Along the left side of a telescopic boom runs an energy chain that needs a trough to lie in and a cover against site knocks and rain. The boom's tube is 133 mm wide and 197 mm high; distances along it are from its hinge, and sideways from its axis. Four M8 threaded posts, 12.7 mm tall, stand on the tube's top and underside, 34 mm to the left, at 450 and 950 mm. Plates at the hinge reach 89 mm out and the collar at the mouth 79 mm, and both go deeper than the lower posts. On the collar, 1,307 mm along and level with the lower posts' ends, a screw head reaches 91.8 mm out. The chain is 54 mm wide, centred 135 mm out, and stands 185 mm high at its bend, which sweeps from 43 mm to beyond 1,100 mm. The carrier that tows it slides above it in the trough, 67 mm wide, with its screw heads 200 mm above the floor. Two M5 screws from below hold its fixed end, 1,238 mm along, at 108 and 162 mm out. Hoses up to 11 mm thick must also lie beside the chain, as far as the boom's mouth at 1,345 mm. One per machine makes 150 a year.

A channel open toward the boom does both jobs: its lower flange is the chain's floor and its web is the shield. DC01 sheet of 1.9 mm is laser-cut, bent twice and painted.

The posts set the inside height: 197 + 2 × 12.7 = 222 mm, so the flanges rest on them, and the 185 mm bend and the carrier at 200 mm pass. The web's outer face is 195 mm out. That leaves 31 mm beside the chain for the hoses. On a plain web a loose hose can stray under the moving chain and be crushed, so cable ties hold the hoses to it. Their 6 mm holes lie in seven pairs, every 190 mm from 110 to 1,250 mm, at 58 and 128 mm above the floor. The 64 mm clear between the two holes takes five 11 mm hoses one above another, 55 mm in all, and flat on the web they use 11 of the 31 mm. The bend comes back past the first pair, to 43 mm, so the hoses' designer is asked to bring them in from the hinge outside the chain, more than 162 mm out. The trough runs from 38 to 1,345 mm, just behind the bend's last position and up to the mouth.

The upper flange stops 92 mm from the axis and the lower one 95 mm, except for two pairs of ears, 60 mm wide, that reach over and under the tube to the posts. Full-width flanges would run into the plates at the hinge and the collar at the mouth. At 92 mm the lower one would clear the collar's screw head by only 0.2 mm, less than a bent sheet can be held to. At 95 mm it clears it by 3 mm, and the chain, which begins 108 mm out, still lies wholly on it. The ears have 9 mm holes for the M8 screws, and the floor has two of 5.5 mm for the chain's end.

CAD program (build123d, mm):

```python
"""Hose guard. The chain's trough. Ears on its flanges reach over and under the boom."""

from build123d import *

SKIN = 1.9
T13 = 12.7
CLEAR = {3: 3.4, 4: 4.5, 5: 5.5, 6: 6.6, 8: 9, 10: 11, 12: 13.5, 16: 17.5, 20: 22}
SIDES = (-1, 1)  # right, left
OUTER = (133.35, 196.85)
GUARD_X, GUARD_Y, GUARD_IN, GUARD_POSTS, GUARD_EAR = (38, 1345), (92, 195), OUTER[1] / 2 + T13, [(450, 34), (950, 34)], 60
CHAIN = (54, 35)
CHAIN_ENDS = (1210, 160)
CARRIER_Y = 135
GUARD_LOW_Y = 95  # the lower flange's edge, which passes a screw head on the collar
TIE_HOLE, TIE_X, TIE_Z = 6, range(110, 1251, 190), (-53, 17)  # pairs of holes for the ties that hold the hoses to the web
BOTTOM = (Align.CENTER, Align.CENTER, Align.MIN)


def bent_section(points, thickness, radius):
    """The section of a bent sheet: its inner face runs through the points, turning right at each bend."""
    with BuildLine(mode=Mode.PRIVATE) as line:
        FilletPolyline(*points, radius=radius)
    spots = [Vector(*p) for p in points]
    lefts = [(b - a).normalized().rotate(Axis.Z, 90) for a, b in zip(spots, spots[1:])]
    mitres = [lefts[0], *[(p + q) / (1 + p.dot(q)) for p, q in zip(lefts, lefts[1:])], lefts[-1]]
    outer = [p + m * thickness for p, m in zip(spots, mitres)]
    with BuildLine(mode=Mode.PRIVATE) as skin:
        FilletPolyline(*outer, radius=radius + thickness)
    face = Face(Wire([*line.edges(), *skin.edges(), Edge.make_line(spots[0], outer[0]), Edge.make_line(spots[-1], outer[-1])]))
    add(face if face.normal_at().Z > 0 else -face)


def bore(diameter, point, way, length, mode=Mode.SUBTRACT):
    """A plain hole from a point along a direction."""
    with Locations(Plane(point, z_dir=way)):
        Cylinder(diameter / 2, length, align=BOTTOM, mode=mode)


def block(x0, x1, y0, y1, z0, z1, mode=Mode.ADD):
    with Locations(((x0 + x1) / 2, (y0 + y1) / 2, (z0 + z1) / 2)):
        Box(abs(x1 - x0), abs(y1 - y0), abs(z1 - z0), mode=mode)


CHAIN_FOOT_SCREWS = [(CHAIN_ENDS[0] + 28, CARRIER_Y + s * CHAIN[0] / 2) for s in SIDES]

inner, tip = GUARD_Y[1] - SKIN, GUARD_POSTS[0][1] - 14
cuts = [GUARD_X[0], *[x + s * GUARD_EAR / 2 for x, _ in GUARD_POSTS for s in SIDES], GUARD_X[1]]
with BuildPart() as guard:
    with BuildSketch(Plane.YZ.offset(GUARD_X[0])):
        bent_section([(tip, GUARD_IN), (inner, GUARD_IN), (inner, -GUARD_IN), (tip, -GUARD_IN)], SKIN, 3)
    extrude(amount=GUARD_X[1] - GUARD_X[0])
    for start, end in zip(cuts[::2], cuts[1::2]):
        block(start, end, 0, GUARD_Y[0], 0, 2 * GUARD_IN, Mode.SUBTRACT)
        block(start, end, 0, GUARD_LOW_Y, -2 * GUARD_IN, 0, Mode.SUBTRACT)
    for x, y in GUARD_POSTS:
        bore(CLEAR[8], (x, y, -2 * GUARD_IN), (0, 0, 1), 4 * GUARD_IN)
    for x, y in CHAIN_FOOT_SCREWS:
        bore(CLEAR[5], (x, y, -GUARD_IN), (0, 0, -1), SKIN)
    for x in TIE_X:
        for z in TIE_Z:
            bore(TIE_HOLE, (x, inner, z), (0, 1, 0), SKIN)

result = guard.part
```
